If a robot's waist overruns, a nose on the turning shoulder strikes an upright steel pin on the base. The pin is meant to bend and be replaced. Design the block that holds it.

Heights are from the centre of the screw pattern.
- Base pad: flat and upright, with four M8 threads 48 mm apart across and 18 mm in height, 14.5 mm deep.
- Pin: 14.05 mm diameter, axis 22 mm out from the pad, from 17 mm below to 39 mm above.
- Nose: its underside passes at 27.5 mm above. The pin must be free to bend over the 29.5 mm below that.
- Force: 5.5 kN sideways, from either side, when the pin yields.
- A hood lies 21 mm below.
- 120 a year.

The pin has to give way first, so the block must be the stronger piece: C45 steel, milled from solid and blackened.

The grip may reach no higher than 2 mm below the screw centre, and the pin starts 17 mm below it. That leaves a socket 15 mm deep. Its 14 mm bore holds the pin with a 0.05 mm press, in a boss 26 mm wide that leaves 6 mm of steel on either side.

Above the socket the boss is cut away down to the 9.5 mm foot, so nothing props the pin up as it bends. The foot is 66 mm wide and 34 mm high, to take all four screws. The blow pulls each screw by up to 5.5 × 22 / 48 / 2 = 1.3 kN and shears it by at most 5.5 / 4 + 5.5 × 27.5 / (4 × 25.6) = 2.9 kN, which an M8 bears. A 3 mm radius eases the corner between foot and boss. It starts 24 - 13 - 3 = 8 mm from the axes of the two lower screws, and an M8 head reaches 6.5 mm (cap) or 7 mm (button), so these heads lie flat. A 4.9 mm radius would leave them only 6.1 mm.

The part in CadQuery (millimetres):

```python
"""Stop block. Its foot lies on y = 0, and the pin stands up along z from a socket low on it.
z = 0 is the block's underside, 17 mm below the centre of the screw pattern."""

import cadquery as cq

CLEAR = {2: 2.4, 3: 3.4, 4: 4.5, 5: 5.5, 6: 6.6, 8: 9, 12: 13.5}
STOP = dict(wide=66, boss=26, t=9.5, low=180, socket=195, high=214, face=90, m=8, screws=(48, 18), r=112, pin=14)

s = STOP
wide, boss, t = s["wide"], s["boss"], s["t"]
high, socket, pin = s["high"] - s["low"], s["socket"] - s["low"], s["r"] - s["face"]

foot = cq.Workplane("XY").box(wide, t, high, centered=(True, False, False)).edges("|Z and >Y").fillet(1)
stop = (
    cq.Workplane("XY")
    .box(boss, pin + boss / 2, high, centered=(True, False, False))
    .edges("|Z and >Y")
    .fillet(10)
    .union(foot)
    .edges("|Z")
    .edges(cq.selectors.BoxSelector((-boss / 2 - 1, t - 1, 0), (boss / 2 + 1, t + 1, high)))
    .fillet(3)  # the 3 radius clears the lower screws' heads
)
stop = stop.cut(
    cq.Workplane("XY", origin=(0, t, socket)).box(2 * wide, wide, high - socket, centered=(True, False, False))
)
stop = stop.cut(cq.Workplane("XY", origin=(0, pin, 0)).circle(s["pin"] / 2).extrude(socket))
stop = stop.cut(
    cq.Workplane("XZ", origin=(0, 0, high / 2))
    .rarray(*s["screws"], 2, 2)
    .circle(CLEAR[s["m"]] / 2)
    .extrude(-t)
)

result = stop
```
